- Upright plate in a toy's gearbox. It carries the gear motor on its front and the front ends of two crank axles.
- Datum: middle of the lower edge, mm.
- Axles: 2 in diameter, at x = ±15, 44 up; 82 rpm. Up to 34 N each if a wing is held.
- Motor: shaft axis at x = -15, 24 up; round boss 9 across, 0.4 high; two M3 bolts at x = 5.5, 15.25 and 32.75 up.
- A pinion hub 8.4 across, on the motor's axis, reaches 1 into the plate from behind.
- Base: slots 10.3 long at x = ±9.
- A fore-and-aft post, 2.3 to 2.7 thick, comes down on the middle line and rests 46 up.
- Lid: 62.5 up.
- Fingers may enter from the front through 9 mm holes at x = ±17.5, 39 up. The gears lie behind.
- 30,000 a year, built by children.

The motor and both axles must keep their distances, so one laser-cut sheet of 2.5 mm plywood holds all three.

The axles run in plain 2.2 mm holes. At 34 N the pressure is 34 / (2 x 2.5) = 6.8 MPa, and only while a wing is held, so I add no bushes.

A 9.2 mm hole locates the motor's boss and leaves the pinion's hub 0.4 mm all round. This hole and the two 3.4 mm bolt holes are repeated on the other side of the middle line. The plate then works whichever face the child turns to the front.

From 20 to 47 mm up the plate is 45 mm wide. That puts wood behind both finger holes, which reach 22 mm from the middle, and leaves 2.9 mm outside the motor's hole. Above, it narrows to 12 mm at the top.

A notch from the top edge down to 46 mm takes the post and holds it upright.

The model, in CadQuery:

```python
"""Motor plate."""

import cadquery as cq

T = 2.5  # sheet thickness; 2.3 to 2.7 as delivered
BOX_TAB = 10.5  # tab length in the box
SLOT_PLAY = 0.2
SLOT_W = T + SLOT_PLAY  # slots, notches and forks take the thickest sheet
NIB_L, NIB_H = 1.2, 0.2  # crush nibs on their walls centre the sheet, and reach the thinnest
LEAD_IN = 0.4  # chamfer on tabs, notches and hubs
BOLT_CLEAR = 3.4
PIN_D = 2
RUNNING_PLAY = 0.2  # on the diameter, in plywood
RUNNING_HOLE = PIN_D + RUNNING_PLAY
MODULE = 1
CRANK_TEETH, WHEEL_TEETH, PINION_TEETH = 30, 22, 18
CRANK_X = MODULE * CRANK_TEETH / 2
CRANK_H = 44
MOTOR_H = CRANK_H - MODULE * (WHEEL_TEETH + PINION_TEETH) / 2
MOTOR_BOSS_D = 9
MOTOR_BOLT_X, MOTOR_BOLT_PITCH = 20.5, 17.5
PLATE_H, PLATE_TAB_X = 62, 9
PLATE_FOOT, PLATE_HEAD = [(15.5, 0), (15.5, 3)], [(22.5, 47), (6, PLATE_H)]  # right edge: x and height
MOTOR_PLATE_WAIST = [(22.5, 20)]
MOTOR_HALVING_H = 46


def tab(length, reach=T):
    """A chamfered tab that points to -y."""
    half = length / 2
    points = [(-half, 0), (-half, LEAD_IN - reach), (LEAD_IN - half, -reach),
              (half - LEAD_IN, -reach), (half, LEAD_IN - reach), (half, 0)]
    return cq.Workplane("XY").polyline(points).close().extrude(T)


def nibbed(start, end):
    """One wall of a slot or notch, with two crush nibs: pairs of along and across."""
    half, quarter = SLOT_W / 2, (end - start) / 4
    nib = [(-NIB_L / 2, half), (0, half - NIB_H), (NIB_L / 2, half)]
    return [(start, half), *[(at + u, v) for at in (start + quarter, end - quarter) for u, v in nib], (end, half)]


def notch(depth):
    """The cutter for a halving notch that opens to -y, with a chamfered mouth."""
    wall = [(0, SLOT_W / 2 + LEAD_IN), *nibbed(LEAD_IN, depth)]
    points = [(v, u) for u, v in wall] + [(-v, u) for u, v in reversed(wall)]
    return cq.Workplane("XY").polyline(points).close().extrude(T)


def standing_plate(edge):
    """A symmetric inner plate from its right edge, with two tabs for the base."""
    outline = edge + [(-x, h) for x, h in reversed(edge)]
    return (
        cq.Workplane("XY")
        .polyline(outline).close().extrude(T)
        .union(tab(BOX_TAB).translate((-PLATE_TAB_X, 0, 0)))
        .union(tab(BOX_TAB).translate((PLATE_TAB_X, 0, 0)))
    )


def drive_plate(waist, halving_h, axle_hole):
    """A plate that carries both cranks, and is halved into the post."""
    halving = notch(PLATE_H - halving_h).rotate((0, 0, 0), (0, 0, 1), 180).translate((0, PLATE_H, 0))
    return (
        standing_plate(PLATE_FOOT + waist + PLATE_HEAD)
        .cut(halving)
        .pushPoints([(-CRANK_X, CRANK_H), (CRANK_X, CRANK_H)])
        .circle(axle_hole / 2)
        .cutBlind(T)
    )


# fits the TT gear motor's boss and its two M3 holes, either way round
bolt_x = MOTOR_BOLT_X - CRANK_X
plate = (
    drive_plate(MOTOR_PLATE_WAIST, MOTOR_HALVING_H, RUNNING_HOLE)
    .pushPoints([(-CRANK_X, MOTOR_H), (CRANK_X, MOTOR_H)])
    .circle((MOTOR_BOSS_D + RUNNING_PLAY) / 2)
    .cutBlind(T)
    .pushPoints([(x, MOTOR_H + y) for x in (-bolt_x, bolt_x) for y in (-MOTOR_BOLT_PITCH / 2, MOTOR_BOLT_PITCH / 2)])
    .circle(BOLT_CLEAR / 2)
    .cutBlind(T)
)

result = plate
```
